A benchtop microplate stacker, 11.3 kg plus 5 kg of plates, needs a floor on four 10 mm rubber feet with M4 studs at x ±58, y 32 and 256 mm (x from the centreline, y from the housing's front face). It ties together two side plates (fixing points x ±75.5, y 60 and 228), a post (x -26 and 18, y 145.5), two 42 mm square lift motors centred at y 87 and 204 with threads on a 31 mm square, and the rear panel's foot (M3 at x ±50, y 277, reached from above). The housing lies against it at x ±78.5, with its front inner face at y 1.5 and 1.5 mm corner radii; the rear panel's wall starts at y 286.5. Spills from the lifts at x ±30 must drain through. Make 500 a year.

Everything stands on this plate, so I keep it flat: 4 mm 6061-T6, laser-cut, drilled and tapped in a jig, then anodised. The feet and the rear panel's screws thread straight into it; an M4 stud gets nearly six turns. Side plates, post and motors are screwed from below, where the 10 mm feet leave room for 3 mm heads.

Eight slots of 64 x 6 mm let liquid out. The inner ones lie at x ±30, under the drips, and start 6 mm outside the motors. They cost little strength. Half of the 160 N total comes down each side plate, 17.5 mm outside the feet: 80 x 17.5 = 1400 N mm. Two slots in line leave 156 mm of plate, so the stress is 1400 / (156 x 4² / 6) = 3.4 MPa.

The length of 284 mm leaves 0.5 mm at the front and rear. Corners of 2 mm radius clear the housing's bends.

The model, in OpenSCAD:

```openscad
// Base plate.

$fn = 96;

FOOT_H = 10;
HOUSING_X = 80;
HOUSING_Y = 288;
SHEET = 1.5;
FLOOR_Z = 14;
PLATE_T = 6;
OUTER_X = HOUSING_X - SHEET;
EDGE_X = OUTER_X - PLATE_T / 2;
DRAIN_XS = [30, 54];
DRAIN_L = 64;
DRAIN_W = 6;
MAGAZINE_YS = [87, 204];
POST_Y = (MAGAZINE_YS[0] + MAGAZINE_YS[1]) / 2;
SIDES = [1, -1];

TAP = 3;          // M3
CLEARANCE = 3.4;  // M3
CORNER_R = 2;

// The four corners of a hole pattern.
function corners(u, v, across, along) =
    [for (i = SIDES, j = SIDES) [u + i * across / 2, v + j * along / 2]];

SIDE_SCREWS = [for (s = SIDES, y = [60, 228]) [s * EDGE_X, y]];
POST_SCREWS = [for (x = [-26, 18]) [x, POST_Y]];
LIFT_MOTOR_SCREWS = [for (m = MAGAZINE_YS) each corners(0, m, 31, 31)];
PANEL_FOOT_SCREWS = [for (s = SIDES) [s * 50, 277]];
FEET = corners(0, 144, 116, 224);

module bore(places, d) {
    for (place = places)
        translate(place) circle(d = d);
}

module outline() {
    offset(r = CORNER_R) offset(delta = -CORNER_R)
        translate([-OUTER_X, 2])
            square([2 * OUTER_X, HOUSING_Y - 4]);
}

module drain() {
    hull()
        for (s = SIDES)
            translate([0, s * (DRAIN_L - DRAIN_W) / 2])
                circle(d = DRAIN_W);
}

translate([0, 0, FOOT_H])
    linear_extrude(height = FLOOR_Z - FOOT_H)
        difference() {
            outline();
            // spills run out
            for (s = SIDES, x = DRAIN_XS, y = MAGAZINE_YS)
                translate([s * x, y]) drain();
            bore(SIDE_SCREWS, CLEARANCE);
            bore(POST_SCREWS, CLEARANCE);
            bore(LIFT_MOTOR_SCREWS, CLEARANCE);
            bore(PANEL_FOOT_SCREWS, TAP);
            bore(FEET, 4);
        }
```
